The base plate of a 115 g toy car is measured from its centre line, from a cross line 50 mm ahead of the rear axle (y to the rear), and from its top face. A finished gear unit, much wider above and below than its 14 mm turning neck at (-1, -15.5), is held by 2.3 mm tapping screws reaching 4.6 mm down at (-22.5, -22.5) and (22.5, -7.5), and a 2 mm steel post, whose knurled end stands out to 2.15 mm, is pressed in at (-22.5, -12.5) and pushed with up to 3 N, 84 mm up. At the rear, 1.8 mm long pegs enter from below (1.95 mm thick, at x ±22.5, y 47.5 and 52.5) and from above (1.75 mm, at ±22.5, 57.5), 2.3 mm screws pass through at (±17.5, 53.5), add-ons need rows of screw holes at 5 mm pitch, and the wheels leave 58 mm of width; 50,000 a year.

The plate must locate everything and take screws almost anywhere, so it is one ABS injection moulding, 2 mm thick and 50 mm wide, with its holes formed by pins in the mould.

The gear unit can't drop through the plate, as it is wider than its neck on both sides. The front is therefore a fork with a 20 mm gap, and the unit slides in from ahead.

All the round holes but the post's are 1.9 mm. A 2.3 mm screw cuts its thread in them, the 1.95 mm pegs sit tight and the 1.75 mm pegs drop in. The rear screws must pass freely, so they go through 2.4 mm slots.

Two millimetres is too thin for the post. The push gives 3 × 84 = 252 N·mm; in a 5 mm deep seat the peak pressure is 6 × 252/(2 × 5²) = 30 MPa, but in 2 mm it would be 189. A boss below gives that depth and a 1 mm floor. Two more bosses deepen the plate to 4.8 mm for the gear unit's screws.

CAD program (CadQuery, mm):

```python
"""Chassis. z = 0 is the plate's underside, so the top face, from which the brief measures, is at z = 2."""

import cadquery as cq

DRAFT = 1.0
POST_SEAT_D = 1.97  # grips the post's knurl only lightly, as ABS crazes
PILOT_D = 1.9  # the plates' holes, for 2.3 tapping screws
PITCH = 5  # of the kit's hole plates
PLATE_T = 2
CHASSIS_W, ARM_W = 50, 15
ARM_X = (CHASSIS_W - ARM_W) / 2
LOBE_Y = -20
GAP_END_Y, TAIL_Y, TAIL_R = 45, 67.5, 3
SLOT_W = 2.4
SLOTS_Y = ((-17, -3), (28, 57))
EAR_HOLES = ((-ARM_X - PITCH, LOBE_Y - PITCH / 2), (ARM_X + PITCH, LOBE_Y + 2.5 * PITCH))
POST_AT = (-ARM_X - PITCH, LOBE_Y + 1.5 * PITCH)
BOSS_D, SCREW_BOSS_L, POST_SEAT_L, SEAT_FLOOR_T = 4.8, 4.8, 5, 1  # under the gear unit's screws and the post, lengths from the top face


def boss(at, length):
    """A round boss that hangs from the top face and narrows downward by the draft."""
    return (
        cq.Workplane("XY")
        .circle(BOSS_D / 2)
        .extrude(length, taper=DRAFT)
        .mirror("XY")
        .translate((*at, PLATE_T))
    )


def chassis_holes():
    rows = [LOBE_Y - PITCH / 2 + PITCH * k for k in range(round((TAIL_Y - LOBE_Y) / PITCH))]
    middle = [LOBE_Y - PITCH + PITCH * k for k in range(len(rows) + 1)]
    half = [(ARM_X + side * PITCH, y) for side in (-1, 1) for y in rows]
    half += [(ARM_X, y) for y in middle if not any(y0 - 2 < y < y1 + 2 for y0, y1 in SLOTS_Y)]
    half += [(PITCH * (k + 0.5), y) for k in range(2) for y in rows if y > GAP_END_Y + 2]
    return [(side * x, y) for side in (-1, 1) for x, y in half]


inner, outer = ARM_X - ARM_W / 2, CHASSIS_W / 2
chassis = (
    cq.Workplane("XY")
    .moveTo(-outer, LOBE_Y)
    .threePointArc((-ARM_X, LOBE_Y - ARM_W / 2), (-inner, LOBE_Y))
    .lineTo(-inner, GAP_END_Y)
    .lineTo(inner, GAP_END_Y)
    .lineTo(inner, LOBE_Y)
    .threePointArc((ARM_X, LOBE_Y - ARM_W / 2), (outer, LOBE_Y))
    .lineTo(outer, TAIL_Y)
    .lineTo(-outer, TAIL_Y)
    .close()
    .extrude(PLATE_T)
    .edges("|Z")
    .edges("not <Y")
    .fillet(TAIL_R)
)

for y0, y1 in SLOTS_Y:
    chassis = chassis.cut(
        cq.Workplane("XY")
        .pushPoints([(-ARM_X, (y0 + y1) / 2), (ARM_X, (y0 + y1) / 2)])
        .rect(SLOT_W, y1 - y0)
        .extrude(PLATE_T)
        .edges("|Z")
        .fillet(0.3)
    )

for at in EAR_HOLES:
    chassis = chassis.union(boss(at, SCREW_BOSS_L))
chassis = chassis.union(boss(POST_AT, POST_SEAT_L + SEAT_FLOOR_T))

result = (
    chassis.faces(">Z")
    .workplane(origin=(0, 0, PLATE_T))
    .pushPoints([at for at in chassis_holes() if at != POST_AT])
    .hole(PILOT_D)
    .pushPoints(EAR_HOLES)
    .cskHole(PILOT_D, PILOT_D + 0.4, 90, SCREW_BOSS_L)
    .pushPoints([POST_AT])
    .cskHole(POST_SEAT_D, POST_SEAT_D + 0.4, 90, POST_SEAT_L)
)
```
